- Guides the floating cable out of the roof of a pool cleaning robot and stops it kinking there.
- Datum: the cable's upright axis, with z = 0 on the underside of the shell's seat.
- The shell has a 28.3 mm hole, 12 mm high, above z = 0.
- Two shell collars, 6 mm across and 2.55 mm long, point down at 24 mm either side of the axis. Screws with 11 mm washer heads seat on their ends.
- The cable has a 12 mm foam jacket that ends 47 mm above z = 0. Below that, a 7 mm sheath turns sideways to a clamp 20 mm below z = 0.
- The clamp takes the pull of up to 150 N. This part sees the bending and, since the sheath turns about a right angle on its way to the clamp, a push on its foot of up to 150 N upward and 150 N towards the clamp.
- Room: 114 mm above z = 0; the handle's edge is 57 mm from the axis.
- Chlorinated water, sun, 5 to 35 °C.
- 20,000 a year.

The cable must bend gradually, so the boot has to be soft and to get softer towards its tip. I mould it in TPU, which is flexible and tough. It rises 77 mm and tapers from 28 to 16 mm across. The wall is about 7 mm at the foot, 5 mm at mid-height and 2 mm at the top.

The last 25 mm of the bore narrows from 12.2 to 11.8 mm, so it closes lightly on the jacket. Below that the bore widens to just under 14 mm and then opens in a bell mouth, over which the thin sheath turns towards its clamp. Since the bore only widens downwards, one long core pin forms it and draws out through the flange.

The flange is 3 mm thick against collars of 2.55 mm. The screws therefore squeeze it by 0.45 mm and then stop hard on the collars, so the soft material can't be crushed. Its holes are 6.2 mm, to pass the collars.

When the robot is lifted by its cable, the taut sheath presses on the foot of the bore with up to 210 N (150 N upward and 150 N sideways). The shell backs the boot both ways, with its seat above the flange and its hole round the foot. But the sheath is pulled over the bore's lower edge, and a sharp edge would cut it. A small radius would spare the sheath the cut but still kink it. So the foot has a bell mouth of 10.5 mm radius, which is 1.5 times the sheath's 7 mm. To make room for it, the bore stays just under 14 mm above the mouth. The mouth ends in a rim 35 mm across and 3 mm below the flange, which also holds the taut sheath clear of the screw heads. The same core pin forms it, since the bore still only widens downwards. The price is the thick wall at the foot, which cools slowly in the mould.

The part in build123d (millimetres):

```python
"""Cable boot. z = 0 is the top of the flange, which lies under the shell's collar."""

from build123d import *

COLLAR_HOLE = 6.2
BOOT_SEAT = 196
BOOT_TOP = 273
BOOT_D = 28
BOOT_EAR = 24
BOOT_FLANGE = 3
CABLE_D = 12
MOUTH_R = 10.5  # the taut sheath turns over this bell mouth; 1.5 times its 7 mm
MOUTH_END = -6  # the mouth's rim, low enough to hold the sheath clear of the screw heads


def turned(points, arc=360, mode=Mode.ADD):
    """A section (r, z, and a corner radius where there is one) revolved about z; a part of a turn lies evenly about +x."""
    with BuildPart() as feature:
        with BuildSketch(Plane.XZ):
            outline(points)
        revolve(axis=Axis.Z, revolution_arc=arc)
    add(feature.part, rotation=(0, 0, -arc / 2 if arc < 360 else 0), mode=mode)


def outline(points, mode=Mode.ADD):
    """A polygon in the open sketch; a third number rounds that corner."""
    with BuildSketch() as shape:
        add(Face(Wire.make_polygon([p[:2] for p in points])))
        for p in points:
            if len(p) > 2:
                fillet(shape.vertices().sort_by_distance((*p[:2], 0))[0], p[2])
    add(shape.sketch, mode=mode)


high, r = BOOT_TOP - BOOT_SEAT, BOOT_D / 2
with BuildPart() as boot:
    with BuildSketch():
        SlotCenterToCenter(2 * BOOT_EAR, 12, rotation=90)
    extrude(amount=-BOOT_FLANGE)
    turned([(0, MOUTH_END), (r + 3.5, MOUTH_END), (r + 3.5, 0), (r, 0), (r - 0.3, 13), (8, high, 0.8), (0, high)])
    # The bore, with its bell mouth as a rounded corner
    turned([(0, MOUTH_END - 1), (r + 5, MOUTH_END - 1), (r + 5, MOUTH_END), (r + 3.5 - MOUTH_R, MOUTH_END, MOUTH_R),
            (CABLE_D / 2 + 0.1, high - 25), (CABLE_D / 2 - 0.1, high), (0, high)], mode=Mode.SUBTRACT)
    with Locations((0, BOOT_EAR), (0, -BOOT_EAR)):
        Hole(COLLAR_HOLE / 2)

result = boot.part
```
